Table-tennis balls are picked off paper cups by pressing them against an upright wooden panel. The bare panel is slippery, and this part gives it grip.

Datum: the middle of the panel's lower edge.

- The panel face is 53 mm high and free from x −113, where a side wall stands, to x 121.
- Three balls of 40 mm touch it at x −78, 0 and 78, about 20 mm above the edge. They may be 15 mm off sideways.
- A foam-faced jaw presses each ball with 4 N. Its face stands 41 mm from the panel, and its foam should be squeezed by about 1 mm.
- Each jaw may hold 20 g.
- The part stays on the panel for a season, indoors.
- Yearly need: one.

Grip with a little give points to natural rubber, laser-cut from 2 mm sheet and glued to the panel. The thickness follows from the jaw: 40 + 2 − 41 = 1 mm of squeeze.

One piece of 220 x 45 mm serves all three balls. It reaches x ±110, so a ball that is 15 mm off at either end still lands on it, and it stays 3 mm clear of the side wall.

The sheet is cut as a mesh, with 4.5 mm square holes at 7 mm pitch and ribs 2.5 mm wide. A 40 mm ball sinks only about 0.1 mm into such a hole, so it always rests on rubber edges and never on the panel behind.

Holding 20 g takes 0.2 N. Two faces pressed with 4 N each need a friction coefficient of only 0.025, so dust on the rubber does no harm.

The model, in CadQuery:

```python
"""Grip mat. The origin is the middle of the glued face, 23.5 mm above the panel's lower edge; y points up, z away from the panel."""

import cadquery as cq

MAT_T, MESH_PITCH, MESH_HOLE, MESH_COLUMNS, MESH_ROWS = 2, 7, 4.5, 31, 6
MAT_SIZE = (MESH_COLUMNS * MESH_PITCH + 3, MESH_ROWS * MESH_PITCH + 3)

result = (
    cq.Workplane("XY")
    .rect(*MAT_SIZE)
    .rarray(MESH_PITCH, MESH_PITCH, MESH_COLUMNS, MESH_ROWS)
    .rect(MESH_HOLE, MESH_HOLE)
    .extrude(MAT_T)
)
```
